- First reduction stage of a wheel drive: turns a 60-tooth acetal worm wheel, module 0.6, 20° pressure angle, once for every 60 turns of the motor.
- Datum: the end of the part that faces the motor, 3 mm from the motor's face. Distances run along the axis.
- Motor shaft: 2 mm, with a knurl 0.03 proud, reaching to 10 mm.
- Worm wheel: 5 mm wide, centred at 24.5 mm, axes 20.7 mm apart, right-hand teeth at 6.3°.
- Far support: ball bearing 4 x 9 x 4, from 52.5 to 56.5 mm. It must hold the part along the axis both ways.
- Channel round the part: 7.4 mm wide.
- Thrust 22 N, reversing at every step; 7,900 rpm loaded, 10,000 idle. Packed in grease.
- 120,000 needed a year.

With 18 mm of pitch radius on the wheel, axes 20.7 apart leave 5.4 mm of pitch diameter here. One start at module 0.6 gives the 60 to 1 and the matching 6.3° lead.

I turn it from free-cutting brass, which takes a clean thread and runs well on greased acetal. The thread is 14 mm long, centred on the wheel and 6.6 across, so it clears the channel. Reliefs of 3.8 mm at both ends lie just under the thread's root and let the tool run out.

The bore is 2.0 mm and 11 deep, so the shaft's knurl bites into it. It ends before the first relief, which therefore stays solid.

At the far end a 4.8 mm tail forms a shoulder at 52.5 mm. The journal is 4.005 mm for a light press in the bearing, and a groove at 56.5 takes a 3.2 mm retaining clip. Shoulder and clip carry the thrust in the two directions.

The part in build123d (millimetres):

```python
"""Worm."""

import functools
import math
from build123d import *

WORM_M = 0.6
WORM_D = 5.4
WORM_PLAY = 0.03
WORM_LEAD = math.pi * WORM_M
TOP_BEARING = (4, 9, 4)
WORM_BEARING, WORM_BEARING_X = TOP_BEARING, -30  # at the worm's far end; its middle, from the worm wheel's axis
CLIP = (3.2, 7, 0.6)  # DIN 6799: groove, outside, thickness
MOTOR_X, WORM_GAP = 27.5, 3  # face of the 370 motor, and from there to the worm
WORM_NECK_D, WORM_BORE_L, WORM_THREAD_L, WORM_RELIEF_D, WORM_RELIEF_L = 4.6, 11, 14, 3.8, 4
WORM_TAIL_D, WORM_JOURNAL_D = 4.8, WORM_BEARING[0] + 0.005  # k5
WORM_MESH_L = MOTOR_X - WORM_GAP  # these four from the worm's neck end
WORM_SHOULDER_L = WORM_MESH_L - WORM_BEARING_X - WORM_BEARING[2] / 2
WORM_CLIP_L = WORM_SHOULDER_L + WORM_BEARING[2]
WORM_L = WORM_CLIP_L + 2
MOTOR_SHAFT = (2, 13)


def spun(*profile):
    """A profile of (radius, z) corners revolved about z; a third number rounds that corner."""
    with BuildPart() as solid:
        with BuildSketch(Plane.XZ) as section:
            Polygon(*[p[:2] for p in profile], align=None)
            for r, z, radius in (p for p in profile if len(p) == 3):
                fillet(section.vertices().sort_by_distance((r, z, 0))[0], radius)
        revolve(axis=Axis.Z)
    return solid.part


def sleeve(inner_d, outer_d, high):
    with BuildPart() as ring:
        with BuildSketch():
            Circle(outer_d / 2)
            Circle(inner_d / 2, mode=Mode.SUBTRACT)
        extrude(amount=high)
    return ring.part


@functools.cache
def make_worm():
    tip_r, root_r = WORM_D / 2 + WORM_M, WORM_D / 2 - 1.25 * WORM_M
    half = lambda r: WORM_LEAD / 4 + WORM_PLAY / 2 + (r - WORM_D / 2) * math.tan(math.radians(20))
    with BuildPart() as turn:  # one turn of the groove
        with BuildLine() as path:
            Helix(WORM_LEAD, WORM_LEAD, WORM_D / 2)
        with BuildSketch(Plane.XZ):
            Polygon((root_r, -half(root_r)), (tip_r + 0.2, -half(tip_r + 0.2)), (tip_r + 0.2, half(tip_r + 0.2)), (root_r, half(root_r)), align=None)
        sweep(path=path.wire(), is_frenet=True)
    with BuildPart() as worm:
        neck_r, relief_r, tail_r, journal_r = WORM_NECK_D / 2, WORM_RELIEF_D / 2, WORM_TAIL_D / 2, WORM_JOURNAL_D / 2
        start, end = WORM_MESH_L - WORM_THREAD_L / 2, WORM_MESH_L + WORM_THREAD_L / 2
        add(spun((0, 0), (neck_r - 0.3, 0), (neck_r, 0.3), (neck_r, start - WORM_RELIEF_L), (relief_r, start - WORM_RELIEF_L), (relief_r, start), (tip_r - WORM_M, start), (tip_r, start + WORM_M),
                 (tip_r, end - WORM_M), (tip_r - WORM_M, end), (relief_r, end), (relief_r, end + WORM_RELIEF_L), (tail_r, end + WORM_RELIEF_L), (tail_r, WORM_SHOULDER_L),
                 (journal_r, WORM_SHOULDER_L), (journal_r, WORM_L - 0.3), (journal_r - 0.3, WORM_L), (0, WORM_L)))
        for k in range(math.floor(start / WORM_LEAD) - 1, math.ceil(end / WORM_LEAD) + 1):
            with Locations((0, 0, k * WORM_LEAD)):
                add(turn.part, mode=Mode.SUBTRACT)
        with Locations((0, 0, WORM_CLIP_L)):  # groove of the DIN 6799 clip
            add(sleeve(CLIP[0], CLIP[1], CLIP[2] + 0.05), mode=Mode.SUBTRACT)
        bore_r = MOTOR_SHAFT[0] / 2
        add(spun((0, 0), (bore_r + 0.3, 0), (bore_r, 0.3), (bore_r, WORM_BORE_L), (0, WORM_BORE_L + 0.6)), mode=Mode.SUBTRACT)
    return worm.part


result = make_worm()
```
